The label cabinet beside the cell has a front and a rear wall, each with three cross rails and one deck bearer. One design should serve all eight places.

The rail fits between two posts, 560 mm apart, each 80 mm square. M8 screws come through the posts, two at each end, 40 mm apart one above the other, and reach 13 mm into the rail. Walls are filled with 6 mm panes in rubber channels 8.2 wide, which enter the rail by 12 mm in the middle of its depth, or with panels on blocks for 8 mm T-slots. Corner plates are screwed to the T-slots of the top and bottom rails, 55 and 85 mm from each end. The outer face has to wipe clean.

As a bearer it carries 300 N, taken by T-slot screws from above at 30 and 430 mm from one end. With 20 cells a year we need 160.

Panes, panel blocks and deck screws all ask for the same 8 mm slot, so a slotted aluminium profile does every job without a bracket. I use the 40 × 80 section, upright. Its two core holes lie 40 mm apart, just where the posts' screws arrive, and two screws at each end keep the rail from turning.

The 80 mm side that faces out has its slots closed by a 2 mm skin, so it wipes clean. The slots in the other faces stay open; they are 12.2 mm deep and take the rubber channel whole.

As a bearer, 300 N on 560 mm bends it with 42 N m at most, little for an 80 mm deep section.

Work is a saw cut to 560 mm and M8 threads 16 mm deep in the four ends of the core holes. All eight pieces are identical.

The model, in build123d:

```python
"""Annex rail: cross rail and deck bearer of the label cabinet.

It is drawn along z from one end, with y up and the closed outer face toward -x.
"""

from collections import defaultdict
from build123d import *

X = Vector(1, 0, 0)
Z = Vector(0, 0, 1)
CUT = Mode.SUBTRACT


def mirrored(*half):
    """A whole outline from its half at +x."""
    return [*half, *[(-p[0], *p[1:]) for p in reversed(half) if p[0]]]


TAP_DRILL = {3: 2.5, 4: 3.3, 5: 4.2, 6: 5, 8: 6.8, 10: 8.5, 12: 10.2, 14: 12.5, 16: 14, 24: 21, 33: 31.5}
GRID, SLOT_LIP, SLOT_DEPTH, SLOT_MOUTH, SLOT_SKIN = 40, 4.5, 12.2, 8.2, 2
SLOT_ROOM = ((10, SLOT_LIP), (10, 7.5), (5.3, SLOT_DEPTH))
ANNEX_X = (720, 1440)
WIDE = 2 * GRID
ANNEX_W = ANNEX_X[1] - ANNEX_X[0] - 2 * WIDE
HOLES = defaultdict(list)  # empty for this rail: its core holes are drawn at 6.8 right through, without the M8 threads in their ends


def at(origin=(0, 0, 0), z=Z, x=None):
    """A place with its z axis along z; on an upright face its y axis points up."""
    return Location(Plane(origin, x_dir=x or (X if abs(z.Z) > 0.999 else Z.cross(z)), z_dir=z))


def outline(*points):
    """A sketch through corners (x, y) or (x, y, radius)."""
    with BuildSketch() as sketch:
        Polygon(*[p[:2] for p in points], align=None)
        for x, y, radius in (p for p in points if len(p) == 3):
            fillet(sketch.vertices().sort_by_distance((x, y, 0))[0], radius)
    return sketch.sketch


def turned(profile, mode=Mode.ADD):
    """A half section of (diameter, z) points, revolved about z."""
    revolve(Plane.XZ * outline(*[(d / 2, z) for d, z in profile]), Axis.Z, mode=mode)


def drill(piece):
    """The piece's holes: clearance, counterbored, countersunk, reamed, or tapped and drawn at the thread's major diameter."""
    kinds = defaultdict(list)
    for hole in HOLES[piece]:
        kinds[hole._replace(at=None, way=None)].append(at(hole.at, Vector(hole.way)))
    for hole, spots in kinds.items():
        mouth = [(hole.d, 0)]
        if hole.tap:
            mouth = [(hole.tap, 0), (hole.tap, hole.tap_depth), (hole.d, hole.tap_depth)]
        if hole.sink:
            mouth = [(hole.sink_d, 0), (hole.d if hole.cone else hole.sink_d, hole.sink), (hole.d, hole.sink)]
        with BuildPart(mode=Mode.PRIVATE) as cutter:
            turned(list(dict.fromkeys([(0, 0), *mouth, (hole.d, hole.depth), (0, hole.depth + 0.3 * hole.d * hole.blind)])))
        with Locations(*spots):
            add(cutter.part, mode=CUT)


def slotted_section(nx, ny, closed=()):
    """Outline, hollows and core bores of a profile nx by ny grids. Faces count from -y toward +x; a closed face hides its slots."""
    rim, hollows = [], []
    cells = lambda n: [(k - (n - 1) / 2) * GRID for k in range(n)]
    for face, (c, s) in enumerate(((1, 0), (0, 1), (-1, 0), (0, -1))):
        n, reach = (ny, nx * GRID / 2) if face % 2 else (nx, ny * GRID / 2)
        on_face = lambda points: [(u * c + (reach - depth) * s, u * s - (reach - depth) * c) for u, depth in points]
        rim += on_face([(1.5 - n * GRID / 2, 0)])
        for u in cells(n):
            room = [(u - a, depth) for a, depth in SLOT_ROOM] + [(u + a, depth) for a, depth in reversed(SLOT_ROOM)]
            left, right, skin = u - SLOT_MOUTH / 2, u + SLOT_MOUTH / 2, SLOT_SKIN * (face in closed)
            slot = on_face([(left, skin), (left, SLOT_LIP), *room, (right, SLOT_LIP), (right, skin)])
            if skin:
                hollows.append(slot)
            else:
                rim += slot
        rim += on_face([(n * GRID / 2 - 1.5, 0)])
    if (nx, ny) == (1, 2):
        hollows.append(mirrored((4, -12), (10, -6), (16, -6), (16, 6), (10, 6), (4, 12)))
    if (nx, ny) == (2, 2):
        quarter = [(36, 6), (30, 6), (24, 12), (16, 12), (12, 16), (12, 24), (6, 30), (6, 36)]
        hollows.append(mirrored(*[(x, -y) for x, y in reversed(quarter)], *quarter))
    return rim, hollows, [(x, y, TAP_DRILL[8]) for x in cells(nx) for y in cells(ny)]


PROFILE_40X80 = slotted_section(1, 2, closed=(3,))


def extrusion(section, length):
    rim, hollows, bores = section
    with BuildSketch() as sketch:
        Polygon(*rim, align=None)
        for hollow in hollows:
            Polygon(*hollow, align=None, mode=CUT)
        for x, y, d in bores:
            with Locations((x, y)):
                Circle(d / 2, mode=CUT)
    extrude(sketch.sketch, amount=length, dir=Z)


with BuildPart() as rail:
    extrusion(PROFILE_40X80, ANNEX_W)
    drill("Annex rail")

result = rail.part
```
